A hatch on an outdoor robot is shut by a quarter-turn latch. Its hook swings under a fixed pin and pulls the hatch down on its seal. Design that pin.

- It stands on an upright of 1.5 mm steel sheet, square to it. The upright ends 8 mm above the pin's centre.
- The hook is 4 mm thick. Its faces run 6.6 and 10.6 mm from the sheet.
- The hook's throat is 8.2 mm wide, and its centre comes to rest on the pin's centre.
- Someone may pull at the locked hatch's handles: allow 500 N upward on the pin.
- Water can get this far when the hatch is open.
- Quantity: 20 a year.

The throat fixes the pin at 8 mm, with 0.1 mm of play all round. It is 15 mm long, so it reaches 4.4 mm past the hook and still holds if the hatch sits a little off.

Five hundred newtons at the hook's middle would bend the 1.5 mm sheet round a bare pin sooner than the pin itself. I therefore give it a foot 16 mm across and 3 mm thick, which spreads the load and gives the weld a longer seam. A wider foot would stand over the sheet's top edge. Above the foot the lever is 5.6 mm, and the pin sees 500 × 5.6 / 50 = 56 MPa, which mild steel takes easily.

Foot and pin are turned in one piece from bar and parted off. A 0.5 mm chamfer breaks the tip's edge. The keeper is welded on, and its foot is painted with the sheet around it. The pin is masked: a coat of 0.06 to 0.08 mm would take up most of the 0.1 mm of play, and the hook would soon scrape it off. Grease keeps the water off the bare pin, and must be renewed when it wears away.

CAD program (CadQuery, mm):

```python
"""Keeper."""

import cadquery as cq

LEAD_IN = 0.5
KEEPER_D = 8
KEEPER_L = 15
KEEPER_FOOT = 16
KEEPER_FOOT_T = 3

result = (
    cq.Workplane("XY")
    .circle(KEEPER_FOOT / 2)
    .extrude(KEEPER_FOOT_T)
    .faces(">Z")
    .workplane()
    .circle(KEEPER_D / 2)
    .extrude(KEEPER_L - KEEPER_FOOT_T)
    .faces(">Z")
    .edges()
    .chamfer(LEAD_IN)
)
```
